Turning a handwheel should raise an arm along a rack fixed to a post. This gear sits on the handwheel's shaft.

- Rack: module 1, 20° pressure angle, 14 mm wide. The shaft's distance from it will be set to suit the gear.
- Travel per turn: 50 to 65 mm.
- Shaft end: 10 mm diameter. Torque must pass without slip in both directions.
- Room: 25.5 mm along the shaft, and 11 mm from its axis outward. The rack's middle lies 8.25 mm from the room's end on the handwheel's side. The gear may shift by 0.25 mm each way.
- Torque: up to 2.75 N m, from 100 N at a 55 mm wheel.
- Turned slowly by hand, indoors, a few times a day; 20 machines a year.

With 18 teeth the gear moves π × 18 = 56.5 mm a turn, and its 20 mm tip circle leaves 1 mm in the pocket. At a 20° pressure angle, 17 teeth is the least without undercut, so the roots stay full.

The face is 16 mm wide against the rack's 14, so the rack stays covered when the gear shifts. At 2.75 N m the tooth force is 2.75 / 0.009 = 306 N. Over 14 mm, with a form factor of about 0.3, that is roughly 70 MPa, easy for C45 without hardening.

A hub 9 mm long carries a 3 mm cross hole for a spring pin, which locks it to the shaft both ways. The hub's 15 mm diameter lies just inside the 15.5 mm root circle, so the hob can run out over it. The gear is turned and bored first, then hobbed on its bore and blackened.

The model, in CadQuery:

```python
"""Pinion."""

import math
import cadquery as cq

MODULE, PRESSURE_ANGLE, BACKLASH, ROOT_R = 1, 20, 0.08, 0.3
PINION_TEETH = 18
PINION_W = 16
PINION_HUB = 15
PINION_HUB_L = 9
CROSS_PIN = 3
TOOTH_PITCH, PINION_R = math.pi * MODULE, PINION_TEETH * MODULE / 2
SPINDLE_SEAT = 10
LEAD_IN = 0.3
CROSS_PIN_X = (PINION_W + PINION_HUB_L) / 2  # from the middle of the teeth, where z = 0; the hub lies toward -z


def tooth_flank(radius):
    """The point at a radius on the involute flank of the pinion's tooth that points along x."""
    pressure = math.radians(PRESSURE_ANGLE)
    roll = math.acos(min(1, PINION_R * math.cos(pressure) / radius))
    turn = (TOOTH_PITCH / 2 - BACKLASH) / (2 * PINION_R) + (math.tan(pressure) - pressure) - (math.tan(roll) - roll)
    return radius * math.cos(turn), radius * math.sin(turn)


root, base = PINION_R - 1.25 * MODULE, PINION_R * math.cos(math.radians(PRESSURE_ANGLE))
flank = [tooth_flank(radius) for radius in (root - ROOT_R, base, PINION_R + MODULE / 4, PINION_R + MODULE)]
other = [(x, -y) for x, y in flank]
tooth = (
    cq.Workplane("XY", origin=(0, 0, -PINION_W / 2))
    .moveTo(*flank[1])
    .lineTo(*flank[0])
    .lineTo(*other[0])
    .lineTo(*other[1])
    .threePointArc(other[2], other[3])
    .threePointArc((PINION_R + MODULE, 0), flank[3])
    .threePointArc(flank[2], flank[1])
    .close()
    .extrude(PINION_W)
)
teeth = cq.Workplane("XY").polarArray(0, 0, 360, PINION_TEETH).eachpoint(lambda loc: tooth.val().moved(loc))
wheel = (
    cq.Workplane("XY", origin=(0, 0, -PINION_W / 2))
    .circle(root)
    .extrude(PINION_W)
    .union(teeth)
    .edges("|Z")
    .filter(lambda e: abs(math.hypot(e.Center().x, e.Center().y) - root) < 0.01)
    .fillet(ROOT_R)
)
hub = cq.Workplane("XY").circle(PINION_HUB / 2).extrude(-(PINION_W / 2 + PINION_HUB_L))
cross_pin = (
    cq.Workplane("YZ", origin=(0, 0, -CROSS_PIN_X)).circle(CROSS_PIN / 2).extrude(PINION_HUB, both=True)
)
pinion = (
    wheel.union(hub)
    .faces(">Z")
    .workplane(origin=(0, 0, 0))
    .cskHole(SPINDLE_SEAT, SPINDLE_SEAT + 2 * LEAD_IN, 90)
    .cut(cross_pin)
)

result = pinion
```
